Four of these pull a heat sink down on a server's M4 x 0.7 studs; we need 400,000 a year. Heights count from the face where the head bears.

That face rests on a loose steel washer, 0.8 mm thick with a 6 mm bore, which the nut should centre as it seats. Below is a bush with a 6 mm bore. At its top, between 0.9 and 1.5 mm below the datum, it has a ledge of 5.2 mm bore. The bush is split and springs open to 6 mm when it is pushed on from below.

The nut runs 4.2 mm down the stud to a shoulder. Undone, it must lift clear of the stud and then be caught by the ledge. A T30 driver, 5.6 mm over its lobes, comes from above with little view and applies 1.36 N·m. The pull is up to 675 N. Above the datum there is room for 8.5 mm diameter and 15 mm height, lift included.

Cold heading suits this shape and number. I take boron steel 23MnB4, headed and pierced, with the neck turned and the bore tapped, then hardened to class 8 and nickel plated.

The lift sets the length. The lip's upper face lies 5.9 mm below the head, so the nut rises 4.4 mm before it meets the ledge, 0.2 more than the thread run. The lip is 5.8 mm across: it passes the washer and catches the ledge by 0.3 mm per side. Its lower edge is chamfered to open the bush.

The neck is 5 mm, free in the ledge. Round an M4 thread that leaves 7.1 mm², so 675 N gives 95 MPa, and 1.36 N·m adds about 94 MPa of shear. Hardened steel bears both.

The head is 8 mm across and 5.2 high. A cup 1.7 mm deep guides the driver into a recess 2 mm deep. A cone under the head centres the washer, and a countersink finds the stud.

The part in CadQuery (millimetres):

```python
"""Nut. The origin lies in the face that bears on the washer."""

import cadquery as cq

BASE_T = 4.5
POCKET_DEPTH = 2
HEAD_D, HEAD_H, HEAD_R = 8, 5.2, 0.25
CUP_D, CUP_FLOOR_D, CUP_DEPTH = 7, 6.6, 1.7
TORX_A, TORX_B, TORX_FLUTE_R, TORX_LOBE_R, TORX_DEPTH = 5.6, 4.05, 1.2, 0.3, 2
THREAD_D, THREAD_PITCH, MOUTH_D, TURNS = 4, 0.7, 4.3, 6  # it runs so many turns down to the stud's shoulder
NECK_D, LIP_D, LIP_H, LIP_CHAMFER, CONE_H = 5, 5.8, 0.7, 0.3, 0.7  # the cone under the head centres the washer
FLOAT = TURNS * THREAD_PITCH + 0.2  # each nut rises clear of its stud while the others stay tight
WASHER_T = 0.8
SLEEVE_H = 2.4
LEDGE_T = 0.6
NUT_Z = BASE_T + WASHER_T
LIP_Z = POCKET_DEPTH + SLEEVE_H - LEDGE_T - FLOAT - NUT_Z  # its top, from the face under the head
SHANK_L = LIP_H - LIP_Z


def torx_outline():
    return (
        cq.Sketch()
        .circle(TORX_A / 2)
        .parray(TORX_B / 2 + TORX_FLUTE_R, 0, 360, 6)
        .circle(TORX_FLUTE_R, mode="s")
        .reset()
        .vertices()
        .fillet(TORX_LOBE_R)
        .reset()
    )


head = cq.Workplane("XY").circle(HEAD_D / 2).extrude(HEAD_H).edges("%CIRCLE").fillet(HEAD_R)

# cone, neck and lip
neck, lip = NECK_D / 2, LIP_D / 2
shank = (
    cq.Workplane("XZ")
    .polyline([(0, 0), (0, -SHANK_L), (lip, -SHANK_L), (lip, LIP_Z), (neck, LIP_Z), (neck, -CONE_H), (lip, 0)])
    .close()
    .revolve(360, (0, 0), (0, 1))
    .faces("<Z")
    .edges()
    .chamfer(LIP_CHAMFER)
)

cup_z = HEAD_H - CUP_DEPTH
cup = (
    cq.Workplane("XZ")
    .polyline([(0, cup_z), (CUP_FLOOR_D / 2, cup_z), (CUP_D / 2, HEAD_H), (0, HEAD_H)])
    .close()
    .revolve(360, (0, 0), (0, 1))
)
torx = cq.Workplane("XY", origin=(0, 0, cup_z)).placeSketch(torx_outline()).extrude(-TORX_DEPTH)

result = (
    head.union(shank)
    .cut(cup)
    .cut(torx)
    .faces("<Z")
    .workplane(origin=(0, 0, 0))
    .cskHole(THREAD_D, MOUTH_D, 90)  # the countersink finds the stud
)
```
